This is the turning shell of a drone's outrunner motor. Datum: the top of the shaft's 40 mm flange, z up.

The shaft's spigot, 11.96 mm, passes up through the shell. The propeller hub sits at z = 9, and four M4 screws on a 31 mm circle clamp hub, shell and flange together. Two 12 mm bosses of the hub hang down to z = 0, 46 mm either side of the axis. The magnet ring, 116 mm outside and 26 high, is bonded in from z = -37 to -11, with a 0.5 mm air gap to the stator. The windings end at z = -9 and need cooling air. The fixed base, 116 mm across, ends at z = -43. A case wall stands 62 mm from the axis.

Peak torque 14 N m, top speed 2,600 rpm, outdoors. 480 a year.

With 0.5 mm of air gap the magnets' seat must run true to the shaft's bore, so the shell is turned from 6061-T6 bar and only its openings are milled.

The middle is a 50 mm boss, 9 mm thick, which fills the space between flange and hub. From it a 4 mm web runs out to the rim. The magnets sit in a 116.04 mm bore against a shoulder at z = -11. The rim's wall is about 1.5 mm, for an outside of 119 mm, which leaves 2.5 mm to the case wall. It ends 1.5 mm above the base.

Six windows in the web let air through to the windings, and 18 notches round its top edge open outward. The six spokes left are 7 mm wide. At their inner ends they share 14 N m as 86 N each. Two 13 mm holes clear the hub's bosses; they fall between spokes and cut into the outer edge of two windows.

The part in CadQuery (millimetres):

```python
"""Motor bell. The top of the shaft's flange, the brief's z = 0, lies at z = 94 here."""

from math import asin, cos, radians, sin
import cadquery as cq

MOTOR_D = 119
BELL_TOP = 103
HUB_SCREWS = [(15.5 * cos(radians(a)), 15.5 * sin(radians(a))) for a in range(45, 360, 90)]  # M4 on a 31 circle
BLADE_BOLT = 46
HUB_BOSS = 12
CLEAR = {3: 3.4, 4: 4.5, 5: 5.5, 6: 6.6}


def level(z):
    return cq.Workplane("XY", origin=(0, 0, z))


def vent(count, inner, outer, spoke, radius, start, end):
    """One window between straight spokes, centred on +x."""
    def corner(r):
        a = radians(180 / count) - asin(spoke / 2 / r)
        return r * cos(a), r * sin(a)

    xi, yi = corner(inner)
    xo, yo = corner(outer)
    return (
        level(start)
        .moveTo(xi, -yi)
        .lineTo(xo, -yo)
        .threePointArc((outer, 0), (xo, yo))
        .lineTo(xi, yi)
        .threePointArc((inner, 0), (xi, -yi))
        .close()
        .extrude(end - start)
        .edges("|Z")
        .fillet(radius)
    )


MOTOR_BELL = [(6, 94), (54, 94), (54, 89), (56, 89), (56, 83), (58.02, 83), (58.02, 53), (58.4, 52.5), (MOTOR_D / 2, 52.5), (MOTOR_D / 2, 90.5), (58.5, 91.5), (56.5, 91.5),
              (56.5, 97.5), (56, 98), (25, 98), (25, BELL_TOP), (6, BELL_TOP)]

bell = cq.Workplane("XZ").polyline(MOTOR_BELL).close().revolve(360, (0, 0, 0), (0, 1, 0))

window = vent(6, 27, 49, 7, 4.5, 94, 99)
for angle in range(0, 360, 60):
    bell = bell.cut(window.rotate((0, 0, 0), (0, 0, 1), angle))

blade_bolts = level(94).pushPoints([(-BLADE_BOLT, 0), (BLADE_BOLT, 0)]).circle((HUB_BOSS + 1) / 2).extrude(5)
notches = level(92.5).polarArray(58, 10, 360, 18).slot2D(14, 7).extrude(99 - 92.5)
hub_screws = level(BELL_TOP).pushPoints(HUB_SCREWS).circle(CLEAR[4] / 2).extrude(-10)

result = bell.cut(blade_bolts).cut(notches).cut(hub_screws)
```
